Fixed foot of a welding robot. Datum: centre of its underside, z up, angles from +x.
- Below: four M16 on a 228 mm square; 10 mm dowels at (90, 122) and (−122, −90).
- Above: waist reducer. Its output, 160 mm across, stands at z = 222 on eight M10, PCD 125, screwed from below. Its case, 180 across, turns from z = 228, and its flange from z = 252.
- A 55 mm cable tube turns in the middle, in a 68 x 8 seal under the reducer.
- At −68°: connector box on a face 104 from the axis, four M6 on 106 x 26 centred at z = 213. The robot's earth screw, a fifth M6, needs bare metal there, 53 counterclockwise of the middle at z = 213; two M4, 60 apart at z = 228, hold the cable entry frame. Eight cables enter there; the largest plug is 30 x 29. They loop down inside.
- At 112°: stop finger on a face 114 out, two M10 60 apart at z = 195.
- At 22°: 4 mm gauge hole at z = 231, in line with one in the turret above at the waist's zero.
- Tilting 1,650 N m, torque 900 N m.
- Old grease must drain from under the reducer.
- 300 yearly.

The base is a stiff hollow shell with machined faces on four sides, so it is sand-cast in ductile iron and then milled. One core, held by a print under the open foot, leaves room for the cable loop and a wall of about 20 mm.

The reducer stands on a 15 mm deck. Tilting pulls the worst of its eight screws with about 4 × 1,650 / (8 × 0.125) = 6.6 kN, well within an M10. A groove for an O-ring lies inside the screw circle, and a well of 93 mm radius clears the turning case.

The cable window starts level with the deck, so it dips by 25° to come out under it. It is 80 x 29 mm with a taller middle of 40 x 36, through which the largest plug is threaded first.

Cast pads are milled flat for box and stop finger. A drilled way leads from the reducer's seat to a plugged M8 drain on the neck.

The part in build123d (millimetres):

```python
"""Base."""

import math
from collections import namedtuple
from build123d import *

BOX_TURN = -68
STOCK, DRAFT = 3, 2  # machining stock and draft of the castings; the pattern maker's inside fillets are not drawn
GAUGE_D, GAUGE_DEPTH = 4, 4  # a reamed hole on each side of every axis takes the two-pin gauge that sets its zero
FOOT_BOLTS = 228  # square of four M16
FOOT_DOWEL, FOOT_DOWELS = (10, 24), [(90, 122), (-122, -90)]  # they let the foot down in one way only
FOOT_W, FOOT_T, FOOT_R = 268, 13, 18
CONE_R, WAIST_R, CONE_H, BASE_H = 138, 107, 196, 241
FLAT_LOW, FLAT_HIGH = 124, 111  # the four flats, at the foot and at CONE_H
BASE_WALL, J1_SEAT, J1_UNDER, J1_WELL = 20, 222, 207, 93  # wall, the reducer's seat, the deck's underside, the well round the reducer
PAD_W, PAD_BOLTS, PAD_Z = 124, (106, 26), 213  # seat of the box
PORT, PORT_Z, PORT_DIP, PORT_L, PORT_R = (80, 29), 207.5, 25, 40, 8  # the cables' window, which dips under the deck
PLUG_WAY, PLUG_WAY_Z = (40, 36), 209  # its middle is higher: a throat of 32.6 for the largest plug, the power trunk's of 30 x 29, which is threaded first
TUBE_D = 55
TUBE_SEAL = (55, 68, 8)
STOP_PAD, STOP_PLATE, STOP_BOLTS, STOP_Z = 114, (84, 28, 20), 60, 195  # and a finger on the base, opposite the box
BOX_BACK = 104
BOX_LOW = 183
BOX_T = 2
ENTRY_T, EARTH_AT, EARTH_BUSH = 8, (53, PAD_Z), (12, 4)  # the cable entry frame over the window, and the earth screw on its bush
FLARE_R = 140
FLARE_Z = 284
J1_OUTPUT = 160
J1_OUTPUT_PCD = 125
J1_DRAIN_R = 41
Holes = namedtuple("Holes", "way spots d depth tap head blind", defaults=(None, None, False))
PITCH = {3: 0.5, 4: 0.7, 5: 0.8, 6: 1, 8: 1.25, 10: 1.5, 12: 1.5, 16: 2}
CLEAR = {3: 3.4, 4: 4.5, 5: 5.5, 6: 6.6, 8: 9, 10: 11, 16: 18}
CUT = Mode.SUBTRACT


def polar(r, angle):
    return r * math.cos(math.radians(angle)), r * math.sin(math.radians(angle))


def corners(a, b=None):
    return [(sx * a / 2, sy * (b or a) / 2) for sx, sy in ((1, 1), (-1, 1), (-1, -1), (1, -1))]


def along(way):
    """ "+X", "-Y" and so on, or three numbers, as a unit vector."""
    return Vector([(-1 if way[0] == "-" else 1) * (way[1] == axis) for axis in "XYZ"]) if isinstance(way, str) else Vector(way).normalized()


def facing(way, x=0, y=0, z=0):
    """A plane through a point; its x is the piece's x, or z if it looks along x."""
    normal = along(way)
    first = Vector(0, 0, 1) if abs(normal.X) > 0.9 else Vector(1, 0, 0)
    return Plane((x, y, z), x_dir=first - normal * first.dot(normal), z_dir=normal)


def bolt_circle(plane, d, count, start=0, skip=()):
    return [plane.from_local_coords(polar(d / 2, start + 360 * k / count)) for k in range(count) if k not in skip]


def clearance(way, spots, d, depth, head=None):
    return Holes(way, [Vector(s) for s in spots], CLEAR[d], depth, None, head)


def tapped(way, spots, d, depth, kind="blind"):
    return Holes(way, [Vector(s) for s in spots], d, depth, kind)


def beyond(holes, gap=0):
    """Where these holes come out."""
    return [s - along(holes.way) * (holes.depth + gap) for s in holes.spots]


def gauge_hole(way, *spot, depth=GAUGE_DEPTH):
    return Holes(way, [Vector(spot)], GAUGE_D, depth, blind="point")


def tap_drill_depth(holes):
    return holes.depth + 3 * PITCH[holes.d] if holes.tap == "blind" else holes.depth


def drill(*patterns):
    """Drilled, tapped and counterbored holes. A blind thread has its tap drill's run-on and point."""
    cutters = []
    for h in patterns:
        r, above = h.d / 2, 0.3
        side = [(r, above), (r, -h.depth - above * (h.tap != "blind" and not h.blind))]
        if h.head:
            side[:1] = [(h.head[0] / 2, above), (h.head[0] / 2, -h.head[1]), (r, -h.head[1])] if h.head[1] else [(h.head[0] / 2 + above, above), (r, r - h.head[0] / 2)]
        if h.tap == "blind":
            r = (h.d - PITCH[h.d]) / 2
            side += [(r, -h.depth), (r, -tap_drill_depth(h))]
        tip = side[-1][1] - r * (0.364 if h.tap == "blind" else 0.6 * (h.blind == "point"))
        cutter = Solid.revolve(Face(Wire.make_polygon([(0, 0, above), *((u, 0, v) for u, v in side), (0, 0, tip)])), 360, Axis.Z)
        cutters += [cutter.moved(facing(h.way, *spot).location) for spot in h.spots]
    add(cutters, mode=CUT)


def turn(profile, plane=Plane.XY, mode=Mode.ADD):
    """Revolves (radius, height) corners about the plane's normal."""
    section = Face(Wire.make_polygon([plane.from_local_coords((r, 0, h)) for r, h in profile]))
    return revolve(section, axis=Axis(plane.origin, plane.z_dir), mode=mode)


def ring(bore, d, low, high, plane=Plane.XY, mode=Mode.ADD):
    return turn([(bore / 2, low), (d / 2, low), (d / 2, high), (bore / 2, high)], plane, mode)


def boss(d, low, high, plane, mode=Mode.ADD):
    """A cast boss, d across at its top, which may lie below its root."""
    return turn([(0, low), (d / 2 + abs(high - low) * math.tan(math.radians(DRAFT + 1)), low), (d / 2, high), (0, high)], plane, mode)


def prism(outline, plane, low, high, radius=0, mode=Mode.ADD):
    with BuildSketch(plane.offset(low)) as section:
        Polygon(*outline, align=None)
        if radius:
            fillet(section.vertices(), radius)
    return extrude(section.sketch, amount=high - low, dir=plane.z_dir, mode=mode)


def rectangle(x0, x1, y0, y1):
    return [(x0, y0), (x1, y0), (x1, y1), (x0, y1)]


def block(x0, x1, y0, y1, z0, z1, radius=0, mode=Mode.ADD):
    return prism(rectangle(x0, x1, y0, y1), Plane.XY, z0, z1, radius, mode)


def facet(a, b, axis, lean=0):
    """A plane through the edge a to b, seen along an axis; metal lies to the left. lean: its draft along that axis, in degrees."""
    u, v = b[1] - a[1], a[0] - b[0]
    w = math.hypot(u, v) * math.tan(math.radians(lean))
    return {"z": ((*a, 0), (u, v, w)), "y": ((a[0], 0, a[1]), (u, w, v)), "x": ((0, *a), (w, u, v))}[axis]


def both_sides(planes):
    return [*planes, *(((p[0], -p[1], p[2]), (Vector(n).X, -Vector(n).Y, Vector(n).Z)) for p, n in planes)]


def faceted(planes, inset=0, ends=()):
    """The solid inside these planes, set in by a wall; ends are not set in."""
    solid = Solid.make_box(2000, 2000, 2000, Plane((-1000, -1000, -1000)))
    for (point, normal), wall in [*((p, inset) for p in planes), *((p, 0) for p in ends)]:
        normal = Vector(normal).normalized()
        solid = solid.split(Plane(Vector(point) - normal * wall, z_dir=normal), Keep.BOTTOM)
    return solid


def limit(way, at):
    return tuple(at * (way[1] == axis) for axis in "XYZ"), along(way)


TO_BOX = Rot(0, 0, BOX_TURN)
PAD = Plane.YZ.offset(BOX_BACK)
FOOT_HOLES = clearance("+Z", [(*c, FOOT_T) for c in corners(FOOT_BOLTS)], 16, FOOT_T, (32, 1.5))
FOOT_DOWEL_HOLES = Holes("+Z", [Vector(*s, FOOT_T) for s in FOOT_DOWELS], FOOT_DOWEL[0], FOOT_T)
OUTPUT_TURN, DRAIN_TURN = BOX_TURN + 22.5, BOX_TURN + 135
WAIST_OUTPUT_HOLES = clearance("-Z", bolt_circle(facing("+Z", z=J1_UNDER), J1_OUTPUT_PCD, 8, OUTPUT_TURN), 10, J1_SEAT - J1_UNDER, (20, 1.5))
TRAY_HOLES = clearance("+X", [(BOX_BACK + BOX_T, y, PAD_Z + z) for y, z in corners(*PAD_BOLTS)], 6, BOX_T)
EARTH_HOLE = clearance("+X", [(BOX_BACK + EARTH_BUSH[1], *EARTH_AT)], 6, EARTH_BUSH[1])
ENTRY_HOLES = clearance("+X", [(BOX_BACK + BOX_T + ENTRY_T, y, 228) for y in (-30, 30)], 4, ENTRY_T)
ENTRY_TRAY_HOLES = clearance("+X", beyond(ENTRY_HOLES), 4, BOX_T)
STOP_HOLES = clearance("-X", [(-STOP_PAD - STOP_PLATE[2], side * STOP_BOLTS / 2, STOP_Z) for side in (1, -1)], 10, STOP_PLATE[2])


def in_base(d, depth, *patterns):
    """The threads behind holes that are given as seen from the box."""
    return tapped(tuple(along(patterns[0].way).rotate(Axis.Z, BOX_TURN)), [s.rotate(Axis.Z, BOX_TURN) for h in patterns for s in beyond(h)], d, depth)


def round_base(angle, z):
    """The way out, and the place, on the base's neck."""
    return (*polar(1, angle), 0), (*polar(WAIST_R - (z - CONE_H) / 40, angle), z)


PAD_THREADS = [in_base(6, 12, TRAY_HOLES, EARTH_HOLE), in_base(4, 8, ENTRY_TRAY_HOLES), in_base(10, 17, STOP_HOLES)]
SEAT_RING, SEAT_GROOVE = (98, 2.5), (3.4, 1.9)  # O-ring inside the output's screws, and its groove's width and depth
AT_PORT = Plane((BOX_BACK, 0, PORT_Z), x_dir=(0, 1, 0), z_dir=(polar(1, PORT_DIP)[0], 0, polar(1, PORT_DIP)[1]))
PORT_OUTLINES = [[(y, middle + z) for y, z in corners(*size)] for size, middle in ((PORT, PORT_Z), (PLUG_WAY, PLUG_WAY_Z))]
PORT_SECTIONS = [[(y, polar(z - PORT_Z, PORT_DIP)[0]) for y, z in outline] for outline in PORT_OUTLINES]
DRAIN_WAY, DRAIN_AT = round_base(DRAIN_TURN, (J1_SEAT + J1_UNDER) / 2)
J1_DRAIN = tapped(DRAIN_WAY, [DRAIN_AT], 8, 12)  # the old grease leaves under the reducer
J1_DRAIN_WAYS = [Holes(DRAIN_WAY, J1_DRAIN.spots, 6.8, WAIST_R - J1_DRAIN_R + 1, blind="point"), Holes("+Z", [Vector(*polar(J1_DRAIN_R, DRAIN_TURN), J1_SEAT)], 6, J1_SEAT - DRAIN_AT[2], blind="point")]
GAUGE_WAY, GAUGE_AT = round_base(BOX_TURN + 90, BASE_H - 10)
WAIST_GAUGE = [gauge_hole(GAUGE_WAY, *GAUGE_AT, depth=6), gauge_hole("-Y", 0, 1 - FLARE_R, FLARE_Z - 14, depth=6)]  # in line at the waist's zero


def base_cone(inset, low, high):
    """The cone with its four flats, set in by a wall."""
    radius = lambda z: CONE_R - inset + (WAIST_R - CONE_R) * (z - FOOT_T) / (CONE_H - FOOT_T)
    flat = facet((FLAT_LOW, FOOT_T), (FLAT_HIGH, CONE_H), "y")
    flats = [((Rot(0, 0, a) * Pos(flat[0])).position, (Rot(0, 0, a) * Pos(flat[1])).position) for a in range(0, 360, 90)]
    with BuildPart() as cone:
        turn([(0, low), (radius(low), low), (radius(CONE_H), CONE_H), (radius(CONE_H) - (high - CONE_H) / 40, high), (0, high)])
        add(faceted(flats, inset), mode=Mode.INTERSECT)
    return cone.part


def base_room():
    """The core, on a print under the foot."""
    with BuildPart() as room:
        add(base_cone(BASE_WALL, -STOCK, J1_UNDER))
        fillet(room.faces().sort_by(Axis.Z)[-1].edges(), 6)
        boss(2 * (CONE_R - BASE_WALL), -STOCK, -40, Plane.XY)
    return room.part


def base_blank():
    top = BASE_H + STOCK
    pad = [facet((BOX_BACK + 7, 0), (BOX_BACK + 2, top), "y"), *both_sides([facet((PAD_W / 2 + 5, 0), (PAD_W / 2, top), "x")]), limit("-X", 0), limit("-Z", 0), limit("+Z", top)]
    stop_pad = [facet((STOP_PAD + 7, 0), (STOP_PAD + 2, top), "y"), *both_sides([facet((STOP_PLATE[0] / 2 + 7, 0), (STOP_PLATE[0] / 2 + 2, top), "x")]), limit("-X", 0), limit("-Z", 0), limit("+Z", top)]
    with BuildPart() as blank:
        with BuildSketch(Plane.XY.offset(-STOCK)):
            RectangleRounded(FOOT_W, FOOT_W, FOOT_R)
        extrude(amount=FOOT_T + STOCK, taper=DRAFT)
        add([base_cone(0, 0, top), TO_BOX * faceted(pad), TO_BOX * Rot(0, 0, 180) * faceted(stop_pad)])
        turn([(0, J1_SEAT + STOCK), (J1_WELL - 3, J1_SEAT + STOCK), (J1_WELL, J1_SEAT + 6), (J1_WELL + 1, top), (0, top)], mode=CUT)
    return blank.part


STOP_SEAT_LOW = STOP_Z - STOP_PLATE[1] / 2

on_pad = Plane(TO_BOX * PAD.location)
with BuildPart() as base:
    add(base_blank())
    add(base_room(), mode=CUT)
    block(-200, 200, -200, 200, -10, 0, mode=CUT)
    ring(0, 400, BASE_H, BASE_H + 10, mode=CUT)
    turn([(0, J1_UNDER - 1), (TUBE_D / 2 + 1, J1_UNDER - 1), (TUBE_D / 2 + 1, J1_SEAT - TUBE_SEAL[2]), (TUBE_SEAL[1] / 2, J1_SEAT - TUBE_SEAL[2]), (TUBE_SEAL[1] / 2, J1_SEAT),
          (J1_OUTPUT / 2, J1_SEAT), (J1_OUTPUT / 2, J1_SEAT + STOCK - 0.8), (J1_OUTPUT / 2 + 0.8, J1_SEAT + STOCK), (0, J1_SEAT + STOCK)], mode=CUT)
    prism(rectangle(-100, 100, BOX_LOW - 2, BASE_H + 10), on_pad, 0, 20, mode=CUT)
    prism(rectangle(-100, 100, STOP_SEAT_LOW, BASE_H + 10), on_pad, -BOX_BACK - STOP_PAD - 20, -BOX_BACK - STOP_PAD, mode=CUT)
    for section in PORT_SECTIONS:
        prism(section, Plane(TO_BOX * AT_PORT.location), -PORT_L, 10, PORT_R, CUT)
    ring(SEAT_RING[0], SEAT_RING[0] + 2 * SEAT_GROOVE[0], J1_SEAT - SEAT_GROOVE[1], J1_SEAT, mode=CUT)
    drill(FOOT_HOLES, FOOT_DOWEL_HOLES, WAIST_OUTPUT_HOLES, *PAD_THREADS, J1_DRAIN, WAIST_GAUGE[0])
    for way in J1_DRAIN_WAYS:
        drill(way)

result = base.part
```
